- When a painting robot's forearm is hung on its elbow, three loose shaft ends must find three gearbox shafts. This part steadies them.
- It lies in a recess in the forearm's end face: 98 × 184 mm, 5 mm deep, corners of 11 mm radius. The forearm is hollow behind it, so all that is left of the recess's floor is a ledge 6 mm wide along each long side, and its short ends are open between the corners. A flat plate then covers the recess, and the forearm's end face is bolted up against it.
- Datum: the first wrist joint's axis (J4), which runs lengthwise through the forearm. The recess spans x −1 to 97 and y ±92.
- The shaft ends are steel hubs, 30 mm in diameter, at (60.2, −66.9), (44.5, 65.9) and (66, 0).
- In service the hubs turn at some 300 rpm on their own bearings and must not be braked or scored. There is no lubrication.
- No load beyond the weight of the shaft ends. 100 a year.

The hubs may brush this part and run dry, so it is acetal, which slides on steel without grease. It is a flat plate milled from 5 mm sheet, with no tooling.

Three 31 mm holes leave 0.5 mm round each hub. That is close enough to hold the shaft ends near their gearbox shafts during assembly, and loose enough to stay clear once the hubs run on their own bearings.

The outline is 97.7 × 183.7 mm, which drops into the recess with 0.15 mm to spare on each side. The sheet is skimmed to 4.7 ±0.1 mm, which leaves 0.2 to 0.4 mm of play in the 5 mm recess. At the full 5 mm it would have none, and acetal sheet sold as 5 mm often runs a few tenths over: it would then hold the forearm off the covering plate and spoil their bolted joint. The covering plate keeps it in, so it needs no screws. The narrowest edge beside a hole is 9.5 mm.

CAD program (CadQuery, mm):

```python
"""Shaft guide. It steadies the three drive hubs where they stand out of the forearm's root."""

import math
import cadquery as cq


def sin(angle):
    return math.sin(math.radians(angle))


def cos(angle):
    return math.cos(math.radians(angle))


def polar(r, angle):
    return r * cos(angle), r * sin(angle)


def gear_r(module, teeth):
    return module * teeth / 2


RING_GEARS = {"J4": gear_r(1.5, 100), "J5": gear_r(1.5, 86), "J6": gear_r(1.5, 68)}
WRIST_PINIONS = {axis: gear_r(1.5, 20) for axis in RING_GEARS}
SHAFT_ANGLES = {"J4": -48, "J5": 56, "J6": 0}
SHAFT_AT = {axis: polar(ring + WRIST_PINIONS[axis], SHAFT_ANGLES[axis]) for axis, ring in RING_GEARS.items()}
GUIDE_THICK = 4.7  # 4.6 to 4.8, skimmed from 5 mm sheet; the forearm's recess is 5 deep

shaft_holes = cq.Workplane("XY").pushPoints(list(SHAFT_AT.values())).circle(31 / 2).extrude(GUIDE_THICK)

guide = (
    cq.Workplane("XY")
    .box(96.85 + 0.85, 2 * 91.85, GUIDE_THICK, centered=False)
    .translate((-0.85, -91.85, 0))
    .edges("|Z")
    .fillet(11)
    .cut(shaft_holes)
)

result = guide
```
